Our battery hood is open at its front end, where it meets the machine's nose. Close it, please.

Heights are from the floor, widths from the middle plane. The hood's inside ends in a flat roof at 479.5 mm, 234 mm out to each side, from where it slopes down to 284 mm out at 409.5 mm. Below it, directly behind your part, stand the side panels' front faces, from 168 to 284 mm out and up to 409 mm high. The nose passes through the middle: 165 mm out to each side, top at 432 mm.

The hood is taken off forward and put back by one person, so nothing may catch on the nose. No load but handling, with spray and dust from the wheels. 150 a year.

This is a flat plate whose outline comes from three neighbours. The top follows the roof and its two slopes with 0.1 mm to spare, ready to be welded in.

Over the nose it has a notch with 2 mm of air at the top and on both sides. That is enough for the hood to go on without scraping, and leaves a small gap for spray. Above the notch a band about 45 mm high ties the two sides together.

Beside the nose the plate reaches down to 379 mm, which overlaps the side panels by about 30 mm. The joint is then covered from the front, and the hood can still slide off forward.

There is no load to size it, so it is 2 mm DC01 sheet, laser-cut with no bends and painted with the hood. The notch's corners are rounded to 3 and 2 mm.

The part in CadQuery (millimetres):

```python
"""Hood front."""

import math
import cadquery as cq

BODY_Y = 282
NOSE_Y = 163
SKIN = 2
HOOD_Z = 718
HOOD_R = 1648
HOOD_FLAT = -1080
HOOD_FRONT = -226
HOOD_Y = 234
SHOULDER_DROP = 70
SEAM = 0.1  # gap at a welded corner
NOSE_TOP = 432


def hood_drop(x):
    return HOOD_R - math.sqrt(HOOD_R**2 - max(x - HOOD_FLAT, 0) ** 2)


y, top, notch = BODY_Y + SKIN, HOOD_Z - hood_drop(HOOD_FRONT) - SEAM, NOSE_Y + SKIN + 2
half = [(notch, NOSE_TOP + 2), (notch, top - SHOULDER_DROP - 30), (y, top - SHOULDER_DROP - 30), (y, top - SHOULDER_DROP), (HOOD_Y, top)]

front = (
    cq.Workplane("YZ")
    .polyline(half + [(-py, pz) for py, pz in half[::-1]])
    .close()
    .extrude(SKIN)
)
# the notch's upper corners, then its lower ones
front = (
    front.edges("|X")
    .filter(lambda e: abs(e.Center().y) < notch + 1 and e.Center().z > NOSE_TOP)
    .fillet(3)
)
front = (
    front.edges("|X")
    .filter(lambda e: abs(e.Center().y) < notch + 1 and e.Center().z < top - SHOULDER_DROP)
    .fillet(2)
)

result = front
```
